A milling machine's knee is raised by a crank of 212 mm throw, and this part carries the crank's torque, up to 100 N x 0.212 m = 21 N m either way, into the shaft. It sits on a 16 mm shaft with a 5 x 5 x 20 mm key that stands 2 mm proud, and rests on the end of the dial's sleeve, 26 across. The crank's hub, 40 across, has nine evenly spaced dogs 6 mm high, whose tips must bear 24 mm beyond that sleeve when a screw in the shaft's end draws the crank in; 300 a year work in the open among chips and coolant.

Torque has to pass from nine dogs to one key, and the screw's pull from the crank to the dial's sleeve. A turned C45 ring does both: 38 mm across, just inside the crank's 40 mm hub, with a reamed 16 mm bore and a broached keyway. The key presses its side with 21,200 / 8 = 2,650 N over 15 x 2 mm, or 88 N/mm2, which this steel bears without hardening. The body is 24 long, so the crank comes to rest where it should. Its own nine dogs are milled 5.7 high against the crank's 6. Only the crank's dogs then touch bottom, and the seat is certain. The gaps are 20.3 degrees wide for dogs of 19.7, so the crank goes on easily in any of nine positions, with about half a degree of play. The ring is blackened.

CAD program (OpenSCAD, mm):

```openscad
// Crank clutch. The dial's sleeve ends at z = 58, where this ring rests on it; the dogs point to +z.

$fn = 96;
eps = 0.01;

crank_seat = 58;
// A parallel key on the +x side of a shaft along z: sunk so deep.
key_width = 5;
key_height = 5;
key_sunk = 3;
key_shaft = 16;
knee_crank_seat = crank_seat + 24;
crank_clutch_dog = 5.7;  // lower than the crank's dogs, which alone bear endwise

end = knee_crank_seat + crank_clutch_dog;

function polar(r, angle) = [r * cos(angle), r * sin(angle)];

// The gaps of a dog clutch out to radius r, open at the top.
module dogs(count, r, start, end) {
    half = 90 / count + 0.15;
    for (k = [0 : count - 1])
        translate([0, 0, start])
            rotate([0, 0, 360 * k / count])
                linear_extrude(end - start + eps)
                    polygon([[0, 0], polar(r + 1, -half), polar(r + 1, half)]);
}

module keyway(start, end) {
    translate([0, -key_width / 2, start - eps])
        cube([key_shaft / 2 - key_sunk + key_height + 0.3, key_width, end - start + 2 * eps]);
}

difference() {
    translate([0, 0, crank_seat])
        cylinder(d = 38, h = end - crank_seat);
    translate([0, 0, crank_seat - eps])
        cylinder(d = key_shaft, h = end - crank_seat + 2 * eps);
    dogs(9, 19, knee_crank_seat, end);
    keyway(crank_seat, end);
}
```
